In the workshop, a robot's wheel carriers are taken off and hung from a hoist hook with a 6 mm pin. Each carrier needs an eye for that, which stays on the machine and folds out of the way in use. The heaviest carrier, with its battery, is about 25 kg, so the pull is 250 N. The eye turns about an M6 screw in a 6 mm aluminium plate. On two of the four carriers, the edge of a panel runs 17 mm below that screw, and the folded part must clear it. On the other two, the plate runs on 109 mm above the screw. An aluminium rib, 16 mm wide and 18 mm thick, crosses the plate's front 82 mm above the screw, and a cover's inner face lies 31 mm out from the plate. We need 4,000 a year for dusty indoor use.

This is a flat link with two holes. I laser-cut it from 4 mm stainless 304 and tumble it, so the edges are safe to handle and no coating is needed.

Both holes are 6.6 mm: one for the M6 pivot, the other, 26 mm away, for the hook's pin. The outline tapers from about 23 mm wide at the pivot to 15 mm near the tip, with rounded corners. The wide end reaches less than 12 mm below the pivot, which clears the panel's edge when the link lies folded beside it.

Screwed to the plate, the link serves only two of the four carriers. On the other two, the raised eye would lie flat against the plate, so the hook's pin couldn't pass through it, and a carrier hung on a pin that merely sits in 4 mm of sheet could drop. On those two, the same link therefore turns on the rib. I ask the rib's designer for an M6 thread, 12 mm deep, in the middle of its front, and the plate's designer to leave out the thread below, so that no link is fitted there by mistake. The raised eye stands 26 mm above the rib's middle, well past the rib's edge at 8 mm. It then has 18 mm free behind it, and even with a 6 mm screw head the stack ends 18 + 4 + 6 = 28 mm out, inside the cover's 31 mm.

The weakest section is across the eye, where 9.8 × 4 mm is left: 250 / 39 = 6 MPa. Strength doesn't set the thickness, then; 4 mm simply gives a link that won't bend when it is knocked.

The part in CadQuery (millimetres):

```python
"""Carrier lug. The eye by which a carrier is hung in the workshop; it lies folded down."""

import cadquery as cq

CLEAR = {3: 3.4, 4: 4.5, 5: 5.5, 6: 6.6, 8: 9}  # screw holes
HOOK_SHEET = 4


def outline(points, thickness):
    """A plate through corners (x, y, radius), each one rounded."""
    plate = cq.Workplane("XY").polyline([p[:2] for p in points]).close().extrude(thickness)
    for x, y, radius in points:
        corner = cq.selectors.NearestToPointSelector((x, y, thickness / 2))
        plate = plate.edges("|Z").edges(corner).fillet(radius)
    return plate


lug = outline([(-14, -13, 12), (36, -7, 6), (36, 7, 6), (-14, 13, 10)], HOOK_SHEET)
lug = (
    lug.faces(">Z")
    .workplane(origin=(0, 0, 0))
    .hole(CLEAR[6])
    .faces(">Z")
    .workplane(origin=(26, 0, 0))
    .hole(6.6)
)

result = lug
```
